A shielded module cage must touch both the panel that it passes through and the module inside it. The part wanted does this at one wall of a port; each cage has six, so 600,000 a year.

The wall is 0.25 mm thick. Measured from its front edge, it has a notch 0.25 deep and 16.2 wide, and behind that six windows, 1.1 long and 1.0 wide, 2.7 apart, starting at 8.2. On the outside the panel's edge runs 0.43 mm from the wall's face, about 4.5 behind the front edge. On the inside the module's face slides past at 0 to 0.4 mm, about 100 times in service. No gap in contact across the 16 mm may exceed 1 mm. Nothing may stand ahead of the wall's front edge. Temperatures run from -40 to +85 °C.

Contact on both faces from one piece suggests a foil folded round the edge. It is spring-hard phosphor bronze, 0.05 mm, stamped with its bends across the grain and plated with tin over nickel. The fold has 0.1 mm inside, 2 t, and lies in the notch, 0.1 mm behind the wall's front edge.

Each side is slit into six bowed fingers with 0.35 mm between them. The outer bows stand 0.8 mm off the wall, so the panel's edge presses them in by about 0.4 mm. The inner bows are flatter and stand 0.5 mm off; a module 0.4 mm away still presses them by 0.1 mm.

The inner fingers end in narrow tails that pass through the windows and are folded forward over the far face. This keeps the spring on when a module is drawn out. The outer fingers stay joined by a strip at their rear end, which rests on the wall.

CAD program (CadQuery, mm):

```python
"""Wide spring as fitted. Its tails are supplied straight and folded once they are through the windows."""

from math import radians, sqrt, tan
import cadquery as cq

T = 0.25  # the wall between the spring's two sides
FOIL, FINGER, SLIT, NOTCH = 0.05, 2.7, 0.35, 0.25
FOLD_R = 2 * FOIL
WIDE = 6  # fingers
SPRING_W = 16
BOW_X, INNER_SLIT = (1.7, 7.2), 1.3
OUTER_SLIT = (1.95, 6.6)  # starts behind the bow's root
OUTER_BOW, INNER_BOW = (24, 4.8), (16, 8.5)  # slope, radius
CATCH_X = 8.2
BARB_W = 0.35
BARB_L = 0.55


def strip(plane, width, *path, t=FOIL, r=FOLD_R):
    """Bent sheet, centred on the plane, along a middle line of corners (u, v) or (u, v, inner radius)."""
    points = [cq.Vector(*p[:2]) for p in path]
    ways = [(b - a).normalized() for a, b in zip(points, points[1:])]

    def side(offset):
        """The ends of the straight runs on one side of the sheet."""
        left = [cq.Vector(-way.y, way.x) * offset for way in ways]
        ends = [points[0] + left[0]]
        for i in range(1, len(ways)):
            inner, cosine = (*path[i], r)[2], ways[i - 1].dot(ways[i])
            reach = (inner + t / 2) * sqrt((1 - cosine) / (1 + cosine))
            ends.append(points[i] + left[i - 1] - ways[i - 1] * reach)
            ends.append(points[i] + left[i] + ways[i] * reach)
        return ends + [points[-1] + left[-1]]

    there, back = side(-t / 2), side(t / 2)[::-1]
    profile = cq.Workplane(plane).moveTo(there[0].x, there[0].y)
    for ends in (there, back):
        if ends is back:
            profile = profile.lineTo(back[0].x, back[0].y)
        for i, p in enumerate(ends[1:]):
            if i % 2:
                profile = profile.tangentArcPoint((p.x, p.y), relative=False)
            else:
                profile = profile.lineTo(p.x, p.y)
    return profile.close().extrude(width / 2, both=True)


def spring_half(fingers, inner):
    """One side of an EMI spring, from the middle of its fold. The wall lies about z = 0."""
    z, fold = (T + FOIL) / 2, FOLD_R + FOIL / 2
    nose, hook = NOTCH - fold, CATCH_X + fold
    (x0, x1), (slope, radius) = BOW_X, INNER_BOW if inner else OUTER_BOW
    start, end = (INNER_SLIT, CATCH_X) if inner else OUTER_SLIT
    crest = ((x0 + x1) / 2, z + (x1 - x0) / 2 * tan(radians(slope)), radius)
    barb = [(hook, -z), (CATCH_X - BARB_L, -z)]
    tail = [(x1, z, 0.3), (hook, z), *barb] if inner else [(x1, z)]

    slits = (
        cq.Workplane("XY", origin=((start + end) / 2, 0, 0))
        .rarray(1, FINGER, 1, fingers - 1)
        .rect(end - start, SLIT)
        .extrude(2, both=True)
        .edges("|Z")
        .fillet(0.15)
    )
    outline = (
        cq.Workplane("XY")
        .box(x1 + 0.25, SPRING_W, 4, centered=(False, True, True))
        .cut(slits)
    )
    if inner:
        barbs = (
            cq.Workplane("XY", origin=(x1 + 1, 0, 0))
            .rarray(1, FINGER, 1, fingers)
            .rect(2, BARB_W)
            .extrude(2, both=True)
        )
        outline = outline.union(barbs)

    sheet = strip("XZ", SPRING_W, (nose, 0), (nose, z), (x0, z, 0.3), crest, *tail)
    return sheet.intersect(outline)


fingers = WIDE

result = spring_half(fingers, False).union(
    spring_half(fingers, True).rotate((0, 0, 0), (1, 0, 0), 180)
)
```
